- A patient lift is raised and lowered by two toggle switches joined by a bar. An arm or a sleeve must not move that bar by accident, yet a weak hand must work it easily.
- Datum: midway between the switches, on the panel; x along the bar.
- Switches: M12 threads at x ±11, standing 8 mm out of the panel. Each takes a 2.5 mm nut.
- Bar: 34 × 12 mm, its top 28.5 mm above the panel. It swings 13 degrees each way along y, about an axis 3.8 mm above the panel.
- Panel: 56 mm wide in y. It ends at x −38; a stop button's 30 mm head is centred at x 58 and must stay easy to strike.
- Load: a forearm resting on it.
- Needed: 1 a year.

An arm lies across whatever stands highest, so the guard is a cup whose rim is above the bar. At 35 mm it stands 6.5 mm higher.

Fingers still have to get in. The cup is 54 mm wide on the 56 mm panel, with 3 mm walls, which leaves 18 mm on each side of the bar at rest and over 12 mm at the end of its swing. The wall also gives the hand something to pinch against, so a weak user squeezes the bar and need not push with the whole arm. Lengthwise the cup is 48 mm, 4 mm clear of the bar's ends and 19 mm from the stop button's head.

It needs no screws of its own. The 2 mm floor has two 12.4 mm holes and is held under the switches' nuts, with thread to spare. The rim is rounded to 1.2 mm for the skin.

PLA is stiff enough for a resting arm, and the cup prints on its floor without support.

The part in build123d (millimetres):

```python
"""Lever guard. Cup round the switch bar, under the toggles' nuts. It keeps arm and clothing off the bar, and the hand pinches the bar against its wall."""

from build123d import *

BOX_W = 56
TOGGLE_PITCH = 22
GUARD_L, GUARD_H, GUARD_WALL, GUARD_FLOOR = 48, 35, 3, 2  # its rim stands 6.5 above the switch bar
TOGGLE_D = 12

with BuildPart() as guard:
    with BuildSketch():
        RectangleRounded(GUARD_L, BOX_W - 2, 7)
    extrude(amount=GUARD_H)
    with BuildSketch(Plane.XY.offset(GUARD_FLOOR)):
        RectangleRounded(GUARD_L - 2 * GUARD_WALL, BOX_W - 2 - 2 * GUARD_WALL, 7 - GUARD_WALL)
    extrude(amount=GUARD_H, mode=Mode.SUBTRACT)
    fillet(guard.edges().group_by(Axis.Z)[-1], 1.2)
    with GridLocations(TOGGLE_PITCH, 0, 2, 1):
        Hole(TOGGLE_D / 2 + 0.2)

result = guard.part
```
